Design the marking point that is carried inside a combination square. It scratches lines on steel, brass and wood, with up to 10 N sideways at the tip.

Datum is the stop face of its knob. Behind the datum, the knob has a blind seat 1.95 mm in diameter and 4.5 mm deep. In front, the pin goes through a bush with a 2.15 mm bore. Two spring jaws, 1.7 mm apart when free, grip it 13.3 to 14.6 mm from the datum and should be opened by 0.3 mm in all. The hole in the tool ends 35.6 mm from the datum, and the tip must not touch its end. Users push the pin back in by feel many times a day. Oil and damp are normal. 4,000 a year.

To scratch steel the tip must be harder than the work, so the pin is O1 tool steel, hardened after it is knurled and pointed. Ground drill rod of 2 mm gives the jaws their 0.3 mm of spring without further work on the shank. At the knob, the 10 N push bends it with 10 × 33.5 / 0.785 = 430 MPa, well within hardened steel.

The pin is 38 mm long: 4.5 mm in the knob and 33.5 mm in front, which stops 2.1 mm short of the hole's end. The butt is knurled and chamfered, to bite in the 1.95 mm seat.

The point tapers over 7 mm, which lets the user see the line, finds the bush by feel and spreads the jaws gently. A taper carried on to nothing would chip, so the last half millimetre is a stouter 60° cone from a diameter of 0.6 mm. It is ground to the tip after hardening.

CAD program (FreeCAD, mm):

```python
"""Scriber pin. Along z from its point."""

from math import radians, tan
import FreeCAD as App
import Part
from FreeCAD import Vector

CHAMFER = 0.3
PIN_D = 2
PIN_L = 38
POINT_L = 7
TIP_D, TIP_ANGLE = 0.6, 60  # the slim taper ends in a stouter cone
TIP_L = TIP_D / 2 / tan(radians(TIP_ANGLE / 2))

# The butt is knurled but drawn plain
profile = Part.makePolygon([
    Vector(0, 0, 0),
    Vector(TIP_D / 2, 0, TIP_L),
    Vector(PIN_D / 2, 0, POINT_L),
    Vector(PIN_D / 2, 0, PIN_L - CHAMFER),
    Vector(PIN_D / 2 - CHAMFER, 0, PIN_L),
    Vector(0, 0, PIN_L),
    Vector(0, 0, 0),
])
pin = Part.Face(profile).revolve(Vector(0, 0, 0), Vector(0, 0, 1), 360)

result = pin
Part.show(result)
```
